This is the lower deck of a 480 g eight-motor drone. It joins the boards, the spacers and the landing gear. Positions are from the midpoint of the four spacers at (±18.5, ±33), x right, y to the nose, in mm.
- M3 spacers stand on it at (±18.5, ±33), (±10, −95) and (±10, 52). Under the first four, landing gear blocks bear from x = ±14 to ±22 and y = ±17.5 to ±37.5. Each takes 12 N from a foot 17 mm outboard of its spacer.
- Small boards on 16 or 20 mm M2 squares are centred at y = 15, −15 and −59. A stack of larger ones uses a 20 mm square centred at y = 0.
- Camera guards enter it with tongues 4 long (fore and aft) and 2 thick, with fully rounded ends, at (±11, 70).
- The camera's lens reaches y = 83.4, and the deck must meet an obstacle first.
- 76 mm propellers can turn level with it, centred at (±61.3, 46.1) and (±60.5, −59.2). Keep 2.5 mm away.
- Bared wires lying on it mustn't short.
- 200 a year.

Bared wires rule out carbon and aluminium, so the deck is phenolic laminate, routed from 2 mm sheet.

Each small board place has four diagonal slots, 2.2 mm wide, that run from the corners of the 16 mm square to those of the 20 mm square, so one pattern takes both. The larger stack has four round holes of its own.

The body is 27 mm wide, with lobes only where the landing gear blocks bear. The lobes' corners are rounded, which leaves 3.3 mm to the front propellers. Windows take out weight between the board places.

At the nose a chin 28 mm wide runs to y = 86, 2.6 mm ahead of the lens, and closes in a 4.5 mm bar across the front. The guards' tongues go into slots of 4.4 x 2.2 mm, with enough play to enter by hand.

CAD program (CadQuery, mm):

```python
"""Bottom plate."""

import math
import cadquery as cq

DECK_T = 2
M2_CLEAR, M3_CLEAR = 2.2, 3.2  # ISO 273, fine
ROOT_X, ROOT_Y = 18.5, 33
ROW_X = 10
TAIL_Y = -95
NOSE_Y = 52
EAR_R = 3.5
BODY_X = ROW_X + EAR_R
BOTTOM_END = 86
CHIN_X = 14
SMALL_SQUARE = 16
MID_SQUARE = 20
ESC_Y = (-15, 15)
VTX_Y = -59  # analogue transmitter on the bottom plate
BOARD_WINDOW = 11
WINDOW_R = 2
BOTTOM_WINDOWS = [(0, 11, 13), (-37.5, 19, 18), (VTX_Y, 19, BOARD_WINDOW), (-77.5, 19, 11), (38, 19, 18), (69, 15, 25)]
TIE_HOLE_Y, TAIL_BUMP_Y = -98, -101.5
TAIL_END = TAIL_Y - EAR_R
BOTTOM_TAIL = [(3, TAIL_BUMP_Y, 3), (6.5, TAIL_END, 2), (BODY_X, TAIL_END, 3.4)]
BOTTOM_FLANK = [(BODY_X, 15, 5), (20, 21, 4), (22, ROOT_Y + 2.5, 4), (BODY_X, ROOT_Y + 9, 5)]  # lobes over the skid blocks
CHIN = [(BODY_X, NOSE_Y + 4, 6), (CHIN_X, NOSE_Y + 10, 6), (CHIN_X, BOTTOM_END, 5)]
CHEEK_X = 10
CHEEK_T = 2
TENON_Y = 70
TENON_L = 4
TENON_PLAY = 0.2
SIDES = (-1, 1)
ROOT_POINTS = [(s * ROOT_X, y) for y in (-ROOT_Y, ROOT_Y) for s in SIDES]
END_POINTS = [(s * ROW_X, y) for y in (TAIL_Y, NOSE_Y) for s in SIDES]
BOARD_POINTS = [(s * MID_SQUARE / 2, t * MID_SQUARE / 2) for t in SIDES for s in SIDES]


def outline(corners):
    """A polygon of (x, y, radius) corners."""
    sketch = cq.Sketch().polygon([c[:2] for c in corners + corners[:1]])
    for x, y, radius in corners:
        if radius:
            sketch = sketch.reset().vertices(cq.selectors.NearestToPointSelector((x, y, 0))).fillet(radius)
    return sketch.reset()


def about_y(half):
    return half + [(-x, y, r) for x, y, r in reversed(half) if x]


def cross_slots(inner, outer, width):
    """Four diagonal slots between two bolt circles."""
    return (
        cq.Workplane("XY")
        .polarArray((inner + outer) / 4, 45, 360, 4)
        .slot2D((outer - inner) / 2 + width, width)
        .extrude(DECK_T)
    )


def window(width, length):
    """A window with rounded corners."""
    return cq.Workplane("XY").rect(width, length).extrude(DECK_T).edges("|Z").fillet(WINDOW_R)


def board_pattern():
    """Slots for the 16 and 20 mm squares, round a window."""
    slots = cross_slots(SMALL_SQUARE * math.sqrt(2), MID_SQUARE * math.sqrt(2), M2_CLEAR)
    return slots.union(window(BOARD_WINDOW, BOARD_WINDOW))


def fore_and_aft(half):
    """A flank from the rear root to the front root."""
    return [(x, -y, r) for x, y, r in reversed(half)] + half


plate = (
    cq.Workplane("XY")
    .placeSketch(outline(about_y(BOTTOM_TAIL + fore_and_aft(BOTTOM_FLANK) + CHIN)))
    .extrude(DECK_T)
)
for y in (*ESC_Y, VTX_Y):
    plate = plate.cut(board_pattern().translate((0, y, 0)))
for y, width, length in BOTTOM_WINDOWS:
    plate = plate.cut(window(width, length).translate((0, y, 0)))

tenon_slots = (
    cq.Workplane("XY")
    .pushPoints([(s * (CHEEK_X + CHEEK_T / 2), TENON_Y) for s in SIDES])
    .slot2D(TENON_L + 2 * TENON_PLAY, CHEEK_T + TENON_PLAY, 90)
    .extrude(DECK_T)
)
m3_holes = cq.Workplane("XY").pushPoints(ROOT_POINTS + END_POINTS).circle(M3_CLEAR / 2).extrude(DECK_T)
m2_holes = cq.Workplane("XY").pushPoints([(0, TIE_HOLE_Y)] + BOARD_POINTS).circle(M2_CLEAR / 2).extrude(DECK_T)

result = plate.cut(tenon_slots).cut(m3_holes).cut(m2_holes)
```
